- Turning end face of a robot module. It is both a wheel on the floor and a docking plate. Datum: its axis and the front of the frame behind it, z = 0.
- A needle thrust bearing, 63.5 mm outside and 3.6 mm thick, stands on the frame.
- Hub: 44.45 mm outside, ends at z = 4.46, with six M2 threads on a 38.1 mm circle.
- Keep at least 30 mm open in the middle for a plug.
- Docking: four M3 inserts, M5x0.5 outside and 4.7 mm long, at (31.3, 24.4) and its quarter turns. Four holes for M3 countersunk screws at the mirrored places, driven from behind.
- The body behind is 72.4 mm square. The plate, set square, must stay within those 72.4 mm: docked on another module's side, its centre lies only 37.7 mm from the turning plate there.
- Torque up to 0.58 N m; 25 N pull on a docking screw. It should roll as smoothly as it can.
- 200 a year.

A round plate would roll best, but the docking holes lie 39.7 mm out, and with their countersinks a disc must be over 85 mm across. So the plate is a 72.4 mm square with 18 mm corners. It rises 7.5 mm over a corner. At 20 mm radius the edge would cut into the countersinks.

I mill it from 3/16 in plate, 4.76 mm, in aluminium 6061-T6, which stands floor wear and holds the inserts' threads over almost their whole length.

The back is stepped. A recess 2.15 mm deep takes in the thrust bearing and leaves the plate 1.5 mm off the frame, with 0.05 mm of float. A 44.5 mm pilot centres the hub and leaves a 1.8 mm skin for six countersunk screws.

The docking holes are countersunk from behind. When the plate is turned, their 6 mm heads clear the body's edge by 0.5 mm, so a key can reach them.

CAD program (CadQuery, mm):

```python
"""Faceplate. Here z = 0 is its back, which stands 1.5 mm in front of the frame."""

import math
import cadquery as cq

SIDE = 72.4
END = 60.4  # front of the frame, in the module's own measure; only distances from it count here
FACE_T, FACE_GAP, FACE_CORNER = 4.76, 1.5, 18  # 3/16 in plate
FACE_X = END + FACE_GAP
BORE = 32.4  # opening for the plug
EDGE = 0.3  # edge breaks and lead-ins
FINE_EDGE = 0.2  # breaks the faceplate's back edge, bore and docking holes
PLAY = 0.05  # on the pilot's diameter and the recess's depth
CLEAR = {1.6: 1.8, 2: 2.2, 2.5: 2.7, 3: 3.4}
SINK = 4.5  # ISO 10642 M2


def ring_of(radius, count, start=0):
    return [(radius * math.cos(math.radians(start + 360 * k / count)), radius * math.sin(math.radians(start + 360 * k / count))) for k in range(count)]


def quarters(a, b, x=0):
    return [(x + a, b), (x - b, a), (x - a, -b), (x + b, -a)]


DOCK_A, DOCK_B = 31.3, 24.4  # iMobot docking pattern, for countersunk M3x8
INSERT_D = 5
DOCK_SINK = 6
FACE_INSERTS, DOCK_HOLES = quarters(DOCK_A, DOCK_B), quarters(DOCK_B, DOCK_A)
HUB_BEARING = (44.45, 53.975, 4.76, 0, 0)
THRUST_OD = 63.5
THRUST_WASHER = 0.8
NEEDLE = 2
HUB_D = HUB_BEARING[0]
HUB_SCREW_R = 19.05
HUB_SCREWS = ring_of(HUB_SCREW_R, 6, 90)
FACE_SKIN = 1.8  # the faceplate at its bore
THRUST_END = END + 2 * THRUST_WASHER + NEEDLE
THRUST_RECESS, THRUST_DEPTH = THRUST_OD + 0.5, THRUST_END - FACE_X + PLAY  # PLAY is the end float


def level(z):
    return cq.Workplane("XY", origin=(0, 0, z))


def under(z):
    """A face that looks down. Its y runs against the piece's."""
    return cq.Workplane(cq.Plane((0, 0, z), (1, 0, 0), (0, 0, -1)))


def turned_over(points):
    return [(x, -y) for x, y in points]


plate = (
    level(0)
    .rect(SIDE, SIDE)
    .extrude(FACE_T)
    .edges("|Z")
    .fillet(FACE_CORNER)
)
plate = plate.faces(">Z").edges().chamfer(EDGE)
plate = plate.faces("<Z").edges().chamfer(FINE_EDGE)

plate = (
    plate.copyWorkplane(level(FACE_T))
    .pushPoints([(0, 0)])
    .cskHole(BORE, BORE + 2 * FINE_EDGE, 90)
    .copyWorkplane(under(0))
    .circle(THRUST_RECESS / 2)
    .cutBlind(-THRUST_DEPTH)
    .copyWorkplane(under(0))
    .circle((HUB_D + PLAY) / 2)
    .cutBlind(-(FACE_T - FACE_SKIN))  # pilot for the hub
    .copyWorkplane(level(FACE_T))
    .pushPoints(HUB_SCREWS)
    .cskHole(CLEAR[2], SINK, 90)
    .copyWorkplane(level(FACE_T))
    .pushPoints(FACE_INSERTS)
    .hole(INSERT_D)
    .copyWorkplane(level(FACE_T))
    .pushPoints(DOCK_HOLES)
    .cskHole(CLEAR[3], CLEAR[3] + 2 * FINE_EDGE, 90)
    .copyWorkplane(under(0))
    .pushPoints(turned_over(DOCK_HOLES))
    .cskHole(CLEAR[3], DOCK_SINK, 90)
)

result = plate
```
